- Job: lets the wearer press three switches through the control panel of a forearm unit, and keeps water out around keys and charging socket (IP55 aim).
- Datum: the panel's outer face is z = 0, with x along the panel's centre line.
- Panel: 1.6 mm thick. Three oval holes, 4.9 × 9.1 mm, long side across, at x = −12.6, −5.9 and 0.8. A slot of 3.7 × 9.4 mm at x = −19.2.
- USB-C socket: 3.16 × 8.94 mm with round ends, standing in that slot up to z = 0.
- Switches: under each hole, tops at z = −5.2, closing with 0.25 mm of stroke.
- Room under the panel: x = −22.3 to 6.2, 9.7 mm each side of the centre line.
- Sweat, rain and daily fingertip presses.
- 120 a year.

One piece has to be key, spring and seal, so I mould it in EPDM, which stands sweat and weather. A mat of 28 × 14.8 mm and 1.5 mm thick is bonded under the panel by its rim. Inside the rim the mat thins to a free web of 0.8 mm, set 0.7 mm below the panel, so the keys can sink without dragging on the glue.

The keys are ovals of 4.4 × 8.6 mm, which leaves 0.25 mm all round in their holes. They stand 0.7 mm proud, with rounded tops, so that a finger finds them. Under each, a 2.4 mm plunger ends 0.4 mm above its switch; the key closes it after about 0.65 mm and doesn't rest on it.

Round the socket the opening is 0.2 mm tight on every side. A collar 1.15 mm thick carries on 1.2 mm below the mat, for a sealing length of 2.7 mm.

CAD program (CadQuery, mm):

```python
"""Keypad. A mat bonded under the panel by its rim: three keys on a free web, a plunger over each switch, and a collar that seals on the USB socket."""

import cadquery as cq

PANEL_T = 1.6
USB_X = -19.2
BUTTONS_X = (-12.6, -5.9, 0.8)
BUTTON = (4.4, 8.6)
USB_SHELL = (3.16, 8.94)
KEYPAD, KEY_FIELD, KEYPAD_T, KEY_WEB = ((-22.1, 5.9), 7.4), ((-16.1, 4.6), 6), 1.5, 0.8   # mat and its free field: x from and to, half width
SWITCH_H, KEY_GAP = 2, 0.4                                          # C&K KMR2, 1.9 high on its solder: a key closes it in 0.65
USB_COLLAR, USB_SQUEEZE = (1.15, 1.2), 0.2                          # wall, length under the mat
PANEL_BOARD = ((-27.5, 27.5), (-9.7, 9.7), 1, 2)
PANEL_BOARD_Z = -8.2
BOARD_TOP = PANEL_BOARD_Z + PANEL_BOARD[2]


def field(xs, half, z0, z1):
    return (
        cq.Workplane("XY", origin=(sum(xs) / 2, 0, z0))
        .rect(xs[1] - xs[0], 2 * half)
        .extrude(z1 - z0)
        .edges("|Z")
        .fillet(2.5)
    )


def collar(grow, z0, z1):
    width, height = [size + 2 * grow for size in USB_SHELL]
    return cq.Workplane("XY", origin=(USB_X, 0, z0)).slot2D(height, width, 90).extrude(z1 - z0)


under = -PANEL_T - KEYPAD_T
plunger_end = BOARD_TOP + SWITCH_H + KEY_GAP
centres = [(x, 0) for x in BUTTONS_X]

keys = (
    cq.Workplane("XY", origin=(0, 0, under))
    .pushPoints(centres)
    .ellipse(BUTTON[0] / 2, BUTTON[1] / 2)
    .extrude(0.7 - under)
    .faces(">Z")
    .edges()
    .fillet(0.8)
)
plungers = (
    cq.Workplane("XY", origin=(0, 0, plunger_end))
    .pushPoints(centres)
    .circle(2.4 / 2)
    .extrude(under - plunger_end)
)

result = (
    field(*KEYPAD, under, -PANEL_T)
    .cut(field(*KEY_FIELD, under + KEY_WEB, 0))
    .union(keys)
    .union(collar(USB_COLLAR[0] - USB_SQUEEZE, under - USB_COLLAR[1], under))
    .union(plungers)
    .cut(collar(-USB_SQUEEZE, -9, 0))
)
```
